Four arms of a spray drone each carry an engine at the tip and stand on a leg. Distances are from the craft's centre, along the arm's axis.

- Clamps with a 70 mm bore grip it at 125 and 345 mm (14 mm wide), 625 mm (the leg, 38 mm) and 927 and 1,073 mm (the engine, 22 mm)
- M5 index screws from above set reach and angle, at the root and at 927 mm
- The engine leans 7° to one side on two arms and to the other on the other two; root screws always enter upright, at 125 or 345 mm
- Inside: two 6 mm leads, a 6 mm and an 8 mm hose. At 1,000 mm the 8 mm hose leaves below and the rest above, in grommets for 20 mm holes.
- Lift: 290 N at 1,000 mm. Landing: 1.25 kN upward at 625 mm
- 240 arms a year

The clamps set the outside diameter, so wall and length are left. I saw 6061-T6 tube with a 1.2 mm wall to run from 110 mm, just past the inner clamp, to 1,084 mm, flush with the last one. It weighs 0.68 kg.

Landing is the worse load: 1,250 × 0.28 = 350 N m at the outer root clamp, ignoring the engine's weight, which relieves it. On 4,390 mm³ that is 80 MPa, a third of the 240 MPa yield. An index hole there can raise the stress about threefold at its edge, so the arm needs a proof load.

One tube serves both leans. The hole at 125 mm is drilled 7° to one side of the top, the hole at 345 mm 7° to the other. Whichever is turned upright takes the screw. Both are 5.1 mm, close on an M5 screw. Two 20 mm holes at 1,000 mm, above and below, let hoses and leads out. One jig drills all five.

The model, in FreeCAD:

```python
"""Leg arm. Its inner end, 110 mm from the craft's centre, lies on z = 0; z runs outward along the arm, and x points up along the rotor's axis."""

import math

import FreeCAD as App
import Part
from FreeCAD import Vector

ROTOR_R = 1000
LEAN = 7  # the rotors over the legs lean sideways, so that thrust adds to their yaw torque
ARM_D, ARM_WALL = 70, 1.2
ARM_FROM, ARM_TO = 110, 1084
ARM_PORT_D = 20
INDEX_D = 5.1  # an M5 screw stands in such a hole at root and tip, and sets an arm's reach and lean
ROOT_INNER = 125
ROOT_OUTER_LEG = 345
MOUNT = 73


def cos(degrees):
    return math.cos(math.radians(degrees))


def sin(degrees):
    return math.sin(math.radians(degrees))


def polar(r, degrees):
    return Vector(r * cos(degrees), r * sin(degrees), 0)


def tube(d, wall, length):
    """A tube along z."""
    outer = Part.makeCylinder(d / 2, length)
    inner = Part.makeCylinder(d / 2 - wall, length)
    return outer.cut(inner)


TIP_INDEX = (ROTOR_R - MOUNT, 0, INDEX_D)  # holes in one wall of an arm: distance from the craft's middle, angle from the rotor's axis, diameter
LEG_ARM_HOLES = ((ROOT_INNER, LEAN, INDEX_D), (ROOT_OUTER_LEG, -LEAN, INDEX_D), TIP_INDEX, (ROTOR_R, 0, ARM_PORT_D), (ROTOR_R, 180, ARM_PORT_D))

arm = tube(ARM_D, ARM_WALL, ARM_TO - ARM_FROM)
for r, angle, d in LEG_ARM_HOLES:
    arm = arm.cut(Part.makeCylinder(d / 2, ARM_D, Vector(0, 0, r - ARM_FROM), polar(1, angle)))

result = arm
Part.show(result)
```
